Needed: 300 a year, two in each machine, to carry a heater drawer under a hot water bath.

- The drawer's flat floor must slide 20 mm above a welded steel deck.
- Closed, the drawer reaches 371.5 mm from its inner end to the back of its front panel, which should stop against the runners.
- A guide strip hangs from the drawer on each runner's outer side, its face 10.5 mm from the runner's middle.
- The drawer weighs about 3 kg and pulls out 280 mm.
- A shoulder screw, M4 with 4 mm of thread, stops it. The screw sits in the outer side of one runner, 338 mm from the inner end and 11 mm above the deck. With the drawer out it takes about 120 N upward.
- Hot water may spill on it.

A 20 mm square tube gives the sliding height without packing, so the runner is sawn from 20 × 20 × 2 mm stainless 304 and welded to the deck. It resists spilt water, and its rounded long edges don't scrape the drawer's floor. The sawn outer end would if it were left square: the pulled-out drawer tips onto its top edge with about 30 + 120 = 150 N. So that end's outer edge is filed to a radius of 1 mm before the runner is welded on, and all round, as the guide strip slides past its side too.

It is 371.5 mm long, so its outer end is also the stop for the closed front panel. The radius leaves 2 - 1 = 1 mm of the wall flat for that. The guide strip has 0.5 mm of play beside it.

The stop screw goes into an M4 thread in the 2 mm wall. That is only about three turns, but the 120 N loads the screw across its axis. The 3 mm thick guide strip bears about 2 mm out from the wall, so it also tips the screw over the edge of its 6 mm shoulder, and pulls on the thread with 120 × 2 / 3 = 80 N. Three turns in stainless 304 hold over 1 kN. Both runners get the hole, so there is one piece to saw and stock instead of two.

The model, in CadQuery:

```python
"""Drawer runner. The origin is in the tube's middle at its inner end, so the deck is at z = -10; x runs outward."""

import cadquery as cq

SHEET = 1.5
STOUT = 2
PLATE = 8
BASE_Z = 26
DECK = BASE_Z + PLATE
RUNNER = 20
RUNNER_ROUND = 1  # radius of the outer end's edge, which the pulled-out drawer drags over
DRAWER_LEFT = -168
DRAWER_FACE = 205
DRAWER_STOP_AT = (170, 45)

length = DRAWER_FACE - SHEET - DRAWER_LEFT

bore = (
    cq.Workplane("YZ")
    .rect(RUNNER - 2 * STOUT, RUNNER - 2 * STOUT)
    .extrude(length)
    .edges("|X")
    .fillet(STOUT)
)

stop_hole = (
    cq.Workplane(
        "XZ",
        origin=(DRAWER_STOP_AT[0] - DRAWER_LEFT, -RUNNER / 2, DRAWER_STOP_AT[1] - DECK - RUNNER / 2),
    )
    .circle(4 / 2)
    .extrude(-STOUT)
)

runner = (
    cq.Workplane("YZ")
    .rect(RUNNER, RUNNER)
    .extrude(length)
    .edges("|X")
    .fillet(2 * STOUT)
    .faces(">X")
    .edges()
    .fillet(RUNNER_ROUND)
    .cut(bore)
    .cut(stop_hole)
)

result = runner
```
